Each of a robot's three shoulder motors lies in a horizontal 304 stainless tube, 140 mm outside and 136 mm inside, and this part leads the power, encoder and brake leads down to it from a base plate, out of the splashed water of a greenhouse. Measured up from the motor's axis, the motor's flat top is at 40 mm and the plate's underside at 209.4 mm; the 7.9 mm plate has a 46 mm cable hole, from whose upper edge a rubber sleeve, 46.8 mm outside, hangs 22 mm down and must seal in the part. The drive is drawn up against the plate elsewhere, so the part must not touch the plate; the opening in the motor's tube is cut to suit it, it carries only its own weight, and 36 are needed a year.

The sleeve sets the bore at 46 mm, so that it is squeezed by 0.8 mm. A 50 x 2 mm tube in 304 gives that bore, matches the housing's wall and welds to it without a change of metal.

Both ends are square saw cuts. A coped lower end would follow the housing's curve, but it isn't needed: 25 mm to the side of the crown the housing's inside still lies 63.2 mm above the axis. A square end at 62 mm therefore reaches through the wall all round and can be welded from outside. It stays 22 mm clear of the motor.

Bare saw cuts would leave sharp inner edges, and the leads turn under the lower one on their way along the motor. The inner edge of both ends is chamfered by 0.5 mm before the neck is welded in, so that it cuts neither the leads nor the sleeve. The chamfer opens the upper end to 47 mm, just wider than the sleeve.

The upper end stops 1.5 mm short of the plate, so that the neck can't hold the drive off its seat. The sleeve spans that gap and still reaches 12.6 mm into the neck. The length is 209.4 - 62 - 1.5 = 145.9 mm.

The model, in CadQuery:

```python
"""Motor housing neck. Its lower end lies on z = 0, which is 62 mm above the motor's axis; z points up to the plate."""

import cadquery as cq

HEAVY = 7.94
THICK = 12.7
ROOF = 2200
POST = 70
SHOULDER_Z = 1900
BASE_TOP = ROOF - POST - THICK
BASE_Z = BASE_TOP - HEAVY
HANGER_TOP = BASE_Z - SHOULDER_Z
NECK_D = 50
NECK_WALL = 2
NECK_FROM = 62
NECK_GAP = 1.5
LEAD_IN = 0.5  # chamfer on the inner edge of both ends, for the leads and the sleeve

outside = NECK_D
bore = NECK_D - 2 * NECK_WALL
width = HANGER_TOP - NECK_FROM - NECK_GAP

ring = (
    cq.Workplane("XY")
    .circle(outside / 2)
    .circle(bore / 2)
    .extrude(width)
    .edges(cq.selectors.RadiusNthSelector(0))
    .chamfer(LEAD_IN)
)

result = ring
```
